- Needed: something that tells a fork-shaped light switch when a motor-driven zoom ring has reached one end of its turn.
- Datum: the ring's axis, and the top face of the brass gear hub clamped on the ring, z = 0.
- Hub: 56 mm outside, 44 mm inside; its top can be tapped. The ring, 44 mm in diameter, stands 3 mm higher than the hub.
- Switch: stands still beside the ring. Its slot is 5 mm wide, centred on z = 0.5, and opens toward the axis. It runs from radius 48 to its floor at radius 57.
- Motion: 150 degrees at 60 degrees a second, otherwise free.
- Room above the hub: 22 mm.
- Volume: 150 a year.

The flag needs only to be flat, thin and opaque. It is laser-cut from 1 mm steel with no bends. Lying on the hub, its thickness is centred in the slot, with 2 mm of air above and below.

Its blade is 6 mm wide and reaches radius 56. That puts it 8 mm into the slot and leaves 1 mm to the floor.

The hub offers a land only 6 mm wide. Two M2 screws at radius 25 stand in the middle of it, 24 degrees apart, so the flag can't swivel. The root is widened to 18 mm to hold both.

The inner edge is cut to a radius of 22.3 mm, because the zoom ring rises past it; 0.3 mm keeps them apart.

CAD program (FreeCAD, mm):

```python
"""Zoom flag."""

import math
import FreeCAD as App
import Part
from FreeCAD import Vector

SIDES = (-1, 1)
THIN_SHEET = 1
CLEARANCE = {2: 2.4, 3: 3.4, 4: 4.5, 5: 5.5, 6: 6.6, 8: 9, 10: 11}
ZOOM_RING_D = 44
ZOOM_FLAG_R = 56


def outline(corners):
    """A face square to the z axis, through corners (u, v) or (u, v, radius)."""
    points = [Vector(u, v, 0) for u, v, *_ in corners]
    bends, edges = [], []
    for k, point in enumerate(points):
        before = (points[k - 1] - point).normalize()
        after = (points[(k + 1) % len(points)] - point).normalize()
        radius, half = (*corners[k], 0)[2], before.getAngle(after) / 2
        middle = (before + after).normalize() * (radius * (1 / math.sin(half) - 1))
        setback = radius / math.tan(half)
        bends.append((point + before * setback, point + middle, point + after * setback))
    for k, (start, middle, end) in enumerate(bends):
        if (end - start).Length > 1e-6:
            edges.append(Part.Arc(start, middle, end).toShape())
        edges.append(Part.LineSegment(end, bends[(k + 1) % len(bends)][0]).toShape())
    return Part.Face(Part.Wire(edges))


def polar(radius, angle):
    return radius * math.cos(math.radians(angle)), radius * math.sin(math.radians(angle))


ZOOM_FLAG_SCREWS = [Vector(*polar(25, side * 12), 0) for side in SIDES]

flag = outline([(20, -9), (30, -9, 2), (36, -3, 2), (ZOOM_FLAG_R, -3), (ZOOM_FLAG_R, 3), (36, 3, 2), (30, 9, 2), (20, 9)])
part = flag.extrude(Vector(0, 0, THIN_SHEET))
part = part.cut(Part.makeCylinder(ZOOM_RING_D / 2 + 0.3, THIN_SHEET + 2, Vector(0, 0, -1)))
for seat in ZOOM_FLAG_SCREWS:
    part = part.cut(Part.makeCylinder(CLEARANCE[2] / 2, THIN_SHEET + 2, seat - Vector(0, 0, 1)))

result = part
Part.show(result)
```
